Four delimbing knives of a harvester head each swing on a fixed pin, so 240 pins are needed a year, all alike. The pin sits in two honed seats of 38.15 mm whose outer faces are 303.9 mm apart, with a clear bay of 235 or 269 mm between them; the knife's two bronze bushes have a 38.2 mm bore and bear on the pin from 0.7 to 58.7 mm inside each end of the bay. On one outer face lies a keeper plate 7.9 mm thick, whose opening has a flat 14.25 mm from the pin's axis, and over it a washer held by an M16 × 30 screw; a limb at the knife's tip loads each seat with about 50 kN, in grit and rain.

The bushes need a hard, smooth surface and the seats a close diameter. Hardened, ground 38.1 mm shafting has both as delivered, so the pin is sawn from it and only its ends are worked. The plain end goes in first. As sawn it would have a sharp, hard edge, which would shave the bronze bushes and catch on the far seat, where the pin has only 0.05 mm of play. So that end has a chamfer of 1 mm all round.

Taken at the middle of a long seat, the 50 kN acts about 50 mm from the middle of the nearest bush. That bends the pin with 2.5 kNm, or 460 MPa at its hardened surface.

The pin is 312 mm long: 303.9 mm through the seats and 8.2 mm for the keeper. Over those 8.2 mm a flat is milled 5 mm deep. It lies 14.05 mm from the axis and stops the pin from turning in its seats. The flat is 0.3 mm longer than the keeper is thick, so the washer sits on the pin and the keeper isn't pinched. The M16 thread is 26 mm deep, 4 mm more than the screw needs.

CAD program (build123d, mm):

```python
"""Knife pin. It stands still in its seats. z = 0 is the outer face on which the keeper lies; the end with the flat lies under it."""

from build123d import *

T16 = 15.88
T19 = 19.05
PITCH = {3: 0.5, 4: 0.7, 6: 1, 8: 1.25, 10: 1.5, 12: 1.75, 16: 2, 27: 2, 33: 2}
UPPER_BAY = (-621, -352)
TOP = UPPER_BAY[0] - T19
KNIFE_PIN = 38.1
KNIFE_PIN_LENGTH = UPPER_BAY[1] + T16 - TOP
PIN_FLAT, KNIFE_PIN_THREAD = (5, 8.2), 26  # the flat that the keeper holds: depth, length


def tapped(d, depth):
    """A blind thread with its pilot hole, at the present locations."""
    Hole(d / 2, depth)
    Hole(round(d - PITCH[d], 1) / 2, depth + 3 * PITCH[d])


def post(d, z0, z1, **more):
    """A round from z0 to z1, at the present locations."""
    with Locations((0, 0, z0)):
        Cylinder(d / 2, z1 - z0, align=(Align.CENTER, Align.CENTER, Align.MIN), **more)


def block(x0, x1, y0, y1, z0, z1, **more):
    with Locations((x0, y0, z0)):
        Box(x1 - x0, y1 - y0, z1 - z0, align=Align.MIN, **more)


def toward(at, way, x_dir=None):
    return Plane(at, x_dir=x_dir, z_dir=way).location


deep, long = PIN_FLAT
with BuildPart() as pin:
    post(KNIFE_PIN, -long, KNIFE_PIN_LENGTH)
    chamfer(pin.faces().sort_by(Axis.Z)[-1].edges(), 1)  # this end goes in first, through the bushes
    block(KNIFE_PIN / 2 - deep, KNIFE_PIN, -KNIFE_PIN, KNIFE_PIN, -long, 0, mode=Mode.SUBTRACT)
    with Locations(toward((0, 0, -long), (0, 0, -1))):
        tapped(16, KNIFE_PIN_THREAD)

result = pin.part
```
